Access doors round a simulator's skirt are each held at the foot by two M8 slotted screws with 30 mm heads. The doors are 3 mm aluminium sheet, and the screws are undone often. A part is wanted that lies under both heads and spreads their pressure.

- On 19 doors the screws are 85.8 mm apart; on the other five, 99.4 mm. One part should serve all of them.
- The lower screw is the datum. The upper one is straight above it.
- A door weighs up to 9 kg and moves with the deck at up to 0.6 g, or 1.1 g when the jacks' cushions brake a runaway.
- It is in plain sight, and hands and sleeves brush past it.
- 480 a year.

One shape for both spacings halves the kinds in stock, so the lower hole is round and the upper one is a slot. The 9 mm round hole fixes the position. The slot is also 9 mm wide and runs from 85.8 to 99.4 mm above it, so either screw has the same clearance as in a plain hole.

The plate is 50 × 150 mm, which gives 10 mm of metal beyond a 30 mm head on each side and about 21 mm above the slot. It is laser-cut from 2 mm 5052 aluminium, the door's own metal, and painted. The door behind it supports the sheet, so it need not be thicker.

The corners have an 8 mm radius for the sake of hands and sleeves. The edges stand 2 mm proud of the door, and if they stayed sharp, as the laser leaves them, they could cut a hand: the outer ones are rounded to 0.5 mm all round before painting. Both faces have this radius, since the plate comes off with the screws and can go back either way round. At 480 a year the plates nest in offcuts from larger panels, and a punch tool would save little.

The model, in CadQuery:

```python
"""Latch plate."""

import math
import cadquery as cq


def cos(angle):
    return math.cos(math.radians(angle))


CLEAR = {3: 3.4, 5: 5.5, 6: 6.6, 8: 9, 10: 11, 12: 13.5, 16: 17.5, 24: 26}  # ISO 273 medium
SIDE_LEAN = 29
NOSE_LEAN = 41
LATCH_HEIGHTS = (70, 145)
LATCH_PLATE = (50, 150, 2)

width, length, thickness = LATCH_PLATE
near, far = ((LATCH_HEIGHTS[1] - LATCH_HEIGHTS[0]) / cos(lean) for lean in (SIDE_LEAN, NOSE_LEAN))

latch = (
    cq.Workplane("XY")
    .center(0, (length - width) / 2)
    .rect(width, length)
    .extrude(thickness)
    .edges("|Z")
    .fillet(8)
    # The outer edges are rounded for hands and sleeves, on both faces, since the plate fits either way round
    .faces("|Z")
    .edges()
    .fillet(0.5)
)
latch = (
    latch.faces(">Z")
    .workplane(origin=(0, 0, 0))
    .hole(CLEAR[8])
    .pushPoints([(0, (near + far) / 2)])
    .slot2D(far - near + CLEAR[8], CLEAR[8], 90)
    .cutThruAll()
)

result = latch
```
